- Crank for a toy's gearbox. Two move the legs and one moves the arms; a single piece is wanted for all, 300,000 a year.
- Datum: the shaft's axis, with z 0 on the gearbox's outer wall and +z outward. Millimetres.
- The bearing in the wall is a plain hole, 5.4 across, from z −3.5 to 0.
- The shaft is hexagon steel, 3 across flats, and ends at z 1.6.
- At the legs, the pin works in a slot 3.8 wide, from z 3.7 to 6.3. Each leg needs a 10 stroke.
- At the arms, it works in a rod's eye, 3.8 bore, from z 3.1 to 5.9, held on by a washer and a 1.7 × 5 tapping screw.
- Loads with a limb held: 16 N at a leg in mid-stroke, up to 32 N at the rod, and 0.125 N m on the shaft.

A 10 mm stroke asks for a 5 mm throw, and the slot and the eye both take a 3.6 mm pin with 0.1 mm of play a side. It ends 6.4 mm from the wall, just past the slot and the eye, so one length suits both uses. A screw hole runs through the pin; only the arm crank needs it, but one mould then makes all three.

The rod's 32 N acts 1.9 mm from the pin's root. That is 61 N mm on a section of 4.5 mm³, or 14 MPa, which is easy for acetal.

The journal is 5.2 mm across and turns straight in the wall's hole. Its hexagon bore, 2.91 mm across flats, is pressed on the shaft over 5.1 mm. The bore is blind, so the shaft can't work its way out. The web is 2.3 mm thick and runs 0.3 mm clear of the wall.

The part in build123d (millimetres):

```python
"""Crank. Its bore is blind, so the shaft can't work out.
Here z = 0 is the web's inner face, 0.3 outward of the gearbox's outer wall. WEB_X, JOURNAL_X, CRANK_PIN_X and CRANK_FLOOR are counted from the gearbox's middle, 12 inward of that wall."""

import math
from build123d import *

HEX_SEAT = 2.91
PIN_SCREW_D = 1.7


def polar(at, radius, angle):
    return (at[0] + radius * math.cos(math.radians(angle)), at[1] + radius * math.sin(math.radians(angle)))


JOURNAL_R = 2.6
JOURNAL_X = 8.5
THROW = 5
WEB_X = (12.3, 14.6)
CRANK_PIN_R = 1.8
CRANK_PIN_X = 18.4
CRANK_FLOOR = 13.6
SPRING_D = 8.6


def spot(axes, *values):
    named = dict(zip(axes, values))
    return Vector(named["X"], named["Y"], named["Z"])


def turned(profile, at=(0, 0, 0), way=(0, 0, 1)):
    """A body of revolution from (radius, height) points; it is closed to its axis if the outline doesn't close itself."""
    ring = [(0, profile[0][1]), *profile, (0, profile[-1][1])] if profile[0] != profile[-1] else profile[:-1]
    ring = [p for p, q in zip(ring, ring[1:] + ring[:1]) if p != q]
    face = Face(Wire.make_polygon([(r, 0, h) for r, h in ring]))
    return Solid.revolve(face, 360, Axis.Z).moved(Plane(at, z_dir=way).location * Rot(0, 0, 37))


def contour(points, inset, radius, axes, height):
    """A polygon with round corners, moved in by inset."""
    pairs = list(zip(points, points[1:] + points[:1]))
    hand = math.copysign(1, sum(a[0] * b[1] - a[1] * b[0] for a, b in pairs))
    ways = [(Vector(*b) - Vector(*a)).normalized() for a, b in pairs]
    corners = []
    for k, p in enumerate(points):
        u, v = ways[k - 1], ways[k]
        nu, nv = Vector(-u.Y, u.X) * hand, Vector(-v.Y, v.X) * hand
        mitre, bend = (nu + nv) / (1 + nu.dot(nv)), math.copysign(1, u.cross(v).Z * hand)
        tip, r = Vector(*p) + mitre * inset, radius[k] if isinstance(radius, (list, tuple)) else radius
        if r:
            r = max(r - bend * inset, 0.25) * bend
            centre = tip + mitre * r
            corners.append([centre - nu * r, centre - mitre.normalized() * r, centre - nv * r])
        else:
            corners.append([tip])
    corners = [[spot(axes, p.X, p.Y, height) for p in c] for c in corners]
    edges = []
    for c, d in zip(corners, corners[1:] + corners[:1]):
        edges += [Edge.make_three_point_arc(*c), Edge.make_line(c[-1], d[0])] if len(c) > 1 else [Edge.make_line(c[0], d[0])]
    return Wire(edges)


def plate(points, levels, axes, radius=0):
    """An outline carried along the pull through levels of (height, inset)."""
    return Solid.make_loft([contour(points, inset, radius, axes, height) for height, inset in levels], ruled=True)


def hexagon(across, low, high, through=True):
    """A hexagon bore along z, with a corner on +x and a lead-in at each open end."""
    corners = [polar((0, 0), across / math.sqrt(3), 60 * k) for k in range(6)]
    return plate(corners, [(low, -0.2), (low + 0.3, 0), *([(high - 0.3, 0), (high, -0.2)] if through else [(high, 0)])], "XYZ")


def pin_pilot(tip, floor, at=(0, 0)):
    """The hole of a pin screw, along z."""
    return turned([(0.37 * PIN_SCREW_D, floor), (0.41 * PIN_SCREW_D, tip)], (*at, 0))


def journal(radius, end):
    """It reaches into the gearbox as far as end, counted from the gearbox's middle."""
    length = WEB_X[0] - end
    tip = radius - 0.009 * length
    return turned([(tip - 0.3, -length), (tip, 0.3 - length), (radius, 0)])


def crank_arm(throw, angle, hub):
    """Web and pin on a journal."""
    web, tip, pin = WEB_X[1] - WEB_X[0], CRANK_PIN_X - WEB_X[0], polar((0, 0), throw, angle)
    with BuildPart() as crank:
        with BuildSketch():
            Circle(SPRING_D / 2)
            with Locations(polar((0, 0), throw / 2, angle)):
                SlotCenterToCenter(throw, 4.6, rotation=angle)
        extrude(amount=web)
        add([hub, turned([(CRANK_PIN_R, web), (CRANK_PIN_R - 0.03, tip)], (*pin, 0))])
        add(pin_pilot(tip, 0, pin), mode=Mode.SUBTRACT)
    return crank.part


with BuildPart() as crank:
    add(crank_arm(THROW, 0, journal(JOURNAL_R, JOURNAL_X)))
    add(hexagon(HEX_SEAT, JOURNAL_X - WEB_X[0], CRANK_FLOOR - WEB_X[0], False), mode=Mode.SUBTRACT)

result = crank.part
```
